Hold a 750 W servo motor, shaft down, over a base plate, so that it drives a 12 mm toothed belt running close above that plate.

The motor has an 80 mm square flange, a 70 mm pilot 3 mm high, four 6.6 mm holes on a 90 mm circle and a shaft 35 mm long. The belt's middle runs 11 mm above the plate. The pulley is 54 mm across its flanges and 17 mm high over them, with an 8 mm hub toward the motor. The belt leaves horizontally toward a pulley 97.3 mm away and pulls with up to 340 N.

The plate offers four M5 threads at 50 × 105 mm, centred under the motor. The belt is tensioned by moving the motor, 5 mm in all, with the screws reached from above. Dry air under a closed hood. One per robot, 150 a year.

The belt has to leave under the motor, so the part is a bridge, milled from 6061-T6 plate in two set-ups.

Its height is 36.5 mm. That puts the pulley at the belt's level near the shaft's end, with 1.5 mm left between shaft and plate. The channel is 76 mm wide and 26.5 mm high, open at both ends, so the pulley and the belt pass freely. The legs are 6 mm thick.

The top is 10 mm thick. It carries the 70 mm pilot bore and four through M6 threads, which end in the open channel.

Feet 8 mm thick widen the stool to 120 mm. Their four slots for M5 lie outside the motor's square, where a key reaches them from above, and give the 5 mm of belt travel. Washers spread the screws' load over the slots.

The part in FreeCAD (millimetres):

```python
"""Shoulder stool."""

import math
import FreeCAD as App
import Part
from FreeCAD import Vector

CLEARANCE = {3: 3.4, 4: 4.5, 5: 5.5, 6: 6.6}
LEAD_IN = 0.5
SLOT_TRAVEL = 5  # belt tensioning


def ring(diameter, count, start=0):
    """Points on a bolt circle."""
    turns = [math.radians(start + 360 * k / count) for k in range(count)]
    return [(diameter / 2 * math.cos(t), diameter / 2 * math.sin(t)) for t in turns]


def corners(length, width):
    """The corners of a centred rectangle."""
    return [(i * length / 2, j * width / 2) for i, j in ((1, 1), (-1, 1), (-1, -1), (1, -1))]


STOCK_FLANGE = 1.5
BELT_FACE = 12 + 2

# 750 W, 80 mm servo flange
MOTOR_PILOT = 70
MOTOR_BOLT_CIRCLE = 90
MOTOR_SCREW = 6
MOTOR_SHAFT_LENGTH = 35

# From the motor's flange to the middle of its belt
MOTOR_REACH = MOTOR_SHAFT_LENGTH - BELT_FACE / 2 - STOCK_FLANGE - 1

PULLEY_LEVEL = 23
BELT_LEVEL = PULLEY_LEVEL + BELT_FACE / 2

PLATE_H = 19
STOOL_FOOT_H = 8
SHOULDER_MOTOR_Z = BELT_LEVEL + MOTOR_REACH

STOOL_LENGTH = 82
STOOL_WIDTH = 88
STOOL_CHANNEL = 76
STOOL_TOP = 10
STOOL_HEIGHT = SHOULDER_MOTOR_Z - PLATE_H
STOOL_FOOT = 120
STOOL_BOLTS = corners(50, 105)


def block(length, width, height):
    """A box centred on the floor."""
    return Part.makeBox(length, width, height, Vector(-length / 2, -width / 2, 0))


def holes(points, z, diameter, depth):
    """Cylinders that hang from a level face."""
    return [Part.makeCylinder(diameter / 2, depth, Vector(x, y, z - depth)) for x, y in points]


def seat(shape, z, diameter, depth):
    """A pilot bore with its lead-in."""
    shape = shape.cut(holes([(0, 0)], z, diameter, depth)[0])
    lead_in = Part.makeCone(diameter / 2 - LEAD_IN, diameter / 2 + LEAD_IN, 2 * LEAD_IN,
                            Vector(0, 0, z - 2 * LEAD_IN))
    return shape.cut(lead_in)


def slot(x, y, width, height, travel=SLOT_TRAVEL):
    r, h = width / 2, travel / 2
    a, b = Vector(x - h, y - r, 0), Vector(x + h, y - r, 0)
    c, d = Vector(x + h, y + r, 0), Vector(x - h, y + r, 0)
    outline = Part.Wire([
        Part.LineSegment(a, b).toShape(),
        Part.Arc(b, Vector(x + h + r, y, 0), c).toShape(),
        Part.LineSegment(c, d).toShape(),
        Part.Arc(d, Vector(x - h - r, y, 0), a).toShape(),
    ])
    return Part.Face(outline).extrude(Vector(0, 0, height))


bridge = block(STOOL_LENGTH, STOOL_WIDTH, STOOL_HEIGHT)
bridge = bridge.fuse(block(STOOL_LENGTH, STOOL_FOOT, STOOL_FOOT_H)).removeSplitter()
bridge = bridge.cut([slot(x, y, CLEARANCE[5], STOOL_FOOT_H) for x, y in STOOL_BOLTS])
bridge = bridge.cut(block(STOOL_LENGTH, STOOL_CHANNEL, STOOL_HEIGHT - STOOL_TOP))
bridge = seat(bridge, STOOL_HEIGHT, MOTOR_PILOT, STOOL_TOP)
bridge = bridge.cut(holes(ring(MOTOR_BOLT_CIRCLE, 4, 45), STOOL_HEIGHT, MOTOR_SCREW, STOOL_TOP))

result = bridge.removeSplitter()
Part.show(result)
```
